Two motors and their plugs sit behind a robot's elbow gearbox and need a cover against knocks and oil mist. Datum: forearm axis above the elbow axis; x forward, y left, z up.

- Gearbox top at z 126: M5 at x −45 and −100, y 25 and 105.
- An air valve on top: M4 at (−77, 173) and (−99, 173) into the gearbox. Its cable needs a 20 mm grommet hole at (−212, 160).
- A rear cap slips in from behind, y −126 to 278, z −142.5 to 125.5, corners 14. M5 on both sides at x −237, z 104 and −121.
- Left: a side cover on two M6 press nuts (hole 8.75) at x 13 and −168, z −49. Fitters reach plugs below z −62, ahead of x −181.
- Right: a 250 mm reducer about x 0, z −180 stands through. The upper arm passes at y −150, and its stop ring at y −135.
- A strip, 60 × 404, is welded across the bottom rear.

200 a year.

The cover has a top and two sides and is open in front, behind and below, which is a U. One sheet of 2 mm DC01, bent twice, makes it. At 200 a year a brake does that without a press tool.

The U is 409 mm wide, 273 high and 271 long. I bend it at 14 mm inside radius, because the rear cap's corners have that radius and must slide in snugly. The cap is 404 mm wide, and in a hood of 404 mm inside, a coat of paint or a bend slightly off would jam it. So the hood is 405 mm wide inside, which gives the cap 0.5 mm a side, as it has at the top. The extra millimetre is all on the right, because the side cover lies flat on the hood's left side and on the motor case below it, both at y 280. The cap then sits 0.5 mm further right, which its side screws allow. The strip must be 405 mm long as well, or welding it in pulls the sides together again; I ask its designer for that millimetre.

The openings are cut in the flat. On the left the lower part is taken away up to z −62, so hands reach the plugs once the side cover is off. On the right a rounded cut-out goes round the reducer. That side's outer face lies at y −129, 21 mm from the passing arm and 6 mm from its stop ring.

Four M5 screws hold the top to the gearbox. The valve's two screws pass through the sheet into the gearbox as well, so the sheet doesn't carry the valve. The welded strip ties the two sides together at the rear.

CAD program (FreeCAD, mm):

```python
"""Motor hood."""

import math
import FreeCAD as App
import Part
from FreeCAD import Vector

Z = Vector(0, 0, 1)
SHEET = 2
CLEAR = {3: 3.4, 4: 4.5, 5: 5.5, 6: 6.6, 8: 9, 10: 11, 12: 13.5, 16: 17.5, 20: 22}


def grid(us, vs):
    return [(u, v) for u in us for v in vs]


def side(y):
    """The plane at y, for outlines in x and z. Its normal is -y."""
    return App.Placement(Vector(0, y, 0), App.Rotation(Vector(1, 0, 0), 90))


def outline(corners, on):
    """A face through corners (u, v). A third number rounds the corner."""
    points = [Vector(corner[0], corner[1], 0) for corner in corners]
    pieces = []
    for k, corner in enumerate(corners):
        at = points[k]
        if len(corner) > 2:
            radius = corner[2]
            back = (points[k - 1] - at).normalize()
            ahead = (points[(k + 1) % len(points)] - at).normalize()
            half = back.getAngle(ahead) / 2
            reach = radius / math.tan(half)
            middle = at + (back + ahead).normalize() * (radius / math.sin(half) - radius)
            pieces.append([at + back * reach, middle, at + ahead * reach])
        else:
            pieces.append([at])
    edges = []
    for k, piece in enumerate(pieces):
        edges.append(Part.LineSegment(pieces[k - 1][-1], piece[0]).toShape())
        if len(piece) == 3:
            edges.append(Part.Arc(*piece).toShape())
    face = Part.Face(Part.Wire(edges))
    face.Placement = on
    return face


GEARBOX_TOP = 126
HOOD_SPOTS = grid((-45, -100), (25, 105))
VALVE_AT, VALVE_SPOTS, VALVE_WIRE_AT, VALVE_WIRE_HOLE = (-88, 160), [(-11, -13), (11, -13)], (-212, 160), 20
VALVE_SCREWS = [(VALVE_AT[0] - u, VALVE_AT[1] - v) for u, v in VALVE_SPOTS]
HOOD_FRONT, HOOD_REAR, HOOD_NEAR, HOOD_FAR, HOOD_BOTTOM, HOOD_BEND = 25, -246, 280, -129, -145, 14  # 405 wide inside, 1 more than the rear cap
HOOD_TOP = GEARBOX_TOP + SHEET
CAP_SPOTS = [(-237, 104), (-237, -121)]
HOOD_COVER_SPOTS = [(13, -49), (-168, -49)]


def discs(points, diameter, on):
    """Cutters for round holes through the sheet that lies on a plane."""
    normal = on.Rotation.multVec(Z)
    return [Part.makeCylinder(diameter / 2, SHEET, on.multVec(Vector(u, v, 0)), normal) for u, v in points]


CLINCH_HOLE = 8.75

# The section of the bent sheet, in y and z
section = outline([
    (HOOD_NEAR, HOOD_BOTTOM),
    (HOOD_NEAR, HOOD_TOP, HOOD_BEND + SHEET),
    (HOOD_FAR, HOOD_TOP, HOOD_BEND + SHEET),
    (HOOD_FAR, HOOD_BOTTOM),
    (HOOD_FAR + SHEET, HOOD_BOTTOM),
    (HOOD_FAR + SHEET, HOOD_TOP - SHEET, HOOD_BEND),
    (HOOD_NEAR - SHEET, HOOD_TOP - SHEET, HOOD_BEND),
    (HOOD_NEAR - SHEET, HOOD_BOTTOM),
], App.Placement(Vector(HOOD_REAR, 0, 0), App.Rotation(Vector(1, 1, 1), 120)))
hood = section.extrude(Vector(HOOD_FRONT - HOOD_REAR, 0, 0))

near = side(HOOD_NEAR)
cutters = [outline([(-181, -150), (30, -150), (30, -62), (-181, -62, 4)], near).extrude(Vector(0, -SHEET, 0))]
cutters += discs(CAP_SPOTS, CLEAR[5], near)
cutters += discs(HOOD_COVER_SPOTS, CLINCH_HOLE, near)

far = side(HOOD_FAR + SHEET)
cutters.append(outline([(-150, -150), (30, -150), (30, -46), (-52, -46, 60), (-150, -112, 40)], far).extrude(Vector(0, -SHEET, 0)))
cutters += discs(CAP_SPOTS, CLEAR[5], far)

top = App.Placement(Vector(0, 0, GEARBOX_TOP), App.Rotation())
cutters += discs(HOOD_SPOTS, CLEAR[5], top)
cutters += discs(VALVE_SCREWS, CLEAR[4], top)
cutters += discs([VALVE_WIRE_AT], VALVE_WIRE_HOLE, top)

result = hood.cut(cutters)
Part.show(result)
```
